In each of two output chokes, a pair of coils stands side by side on an iron core. We need the piece that holds both coils at the correct height; it is used at front and back, above and below.

Positions are from the core's front face and the middle between the coils.
- Limbs: 60 mm wide, axes 55 mm to each side.
- Each coil reaches from 1 to 18 mm off its limb all round and ends in an insulating collar 12 mm high.
- An earthed steel clamp with a flange 35 mm deep lies 12 mm beyond the coils' ends.
- An M8 tie rod, also earthed, runs through the flange on the middle line, 20 mm off the core.
- Coils work at up to 1,050 V. Creepage to earthed metal: 14 mm or more.
- Each lower piece carries half of two 3.5 kg coils, 34 N, besides the clamping.
- It must stay in place until the choke has been varnished.
- 1,600 a year.

One strip across both limbs serves two coils at once and needs only one fixing point. It is 170 mm long, from the outer edge of one limb to that of the other.

The tie rod passes through a single 9 mm hole in the middle. That keeps the strip from sliding out before the varnish sets, and the core, 1 mm behind it, stops it from turning. The hole is 9.5 mm from the coils' rounded corners. With the 12 mm collar, creepage to the rod is 21.5 mm.

A thickness of 12 mm fills the space between coil and clamp. The path from copper to clamp is then 12 mm of collar plus 12 mm of strip, 24 mm where 14 mm is asked. The depth of 34 mm runs from just off the core to the flange's edge, so the strip is supported over its whole width.

GPO-3 laminate insulates and does not yield under the clamps when warm. It comes as strip, so sawing and one hole drilled in a jig finish the part.

CAD program (CadQuery, mm):

```python
"""Choke block."""

import cadquery as cq

CLEAR = {3: 3.4, 4: 4.5, 5: 5.5, 6: 6.6, 8: 9, 10: 11, 12: 13.5, 16: 17.5}

# 2 x 28 turns, 3.4 mH, 75 A
limbs, limb, stack = 2, 60, 120
window_w, window_h, gap = 50, 150, 4
coil_h, flange = 130, 35
rod, bolt_y = 8, 80
FORMER = (1, 4)

core_width = limbs * (limb + window_w) - window_w
yoke_z = limb + window_h + gap
coil_z = (limb + yoke_z - coil_h) / 2

through = coil_z - limb
strip = (
    cq.Workplane("XY")
    .center(0, -(flange + FORMER[0]) / 2)
    .rect(core_width, flange - FORMER[0])
    .extrude(through)
)
holes = (
    cq.Workplane("XY")
    .rarray(limb + window_w, 1, limbs - 1, 1)
    .circle(CLEAR[rod] / 2)
    .extrude(through)
    .translate((0, stack / 2 - bolt_y, 0))
)

result = strip.cut(holes)
```
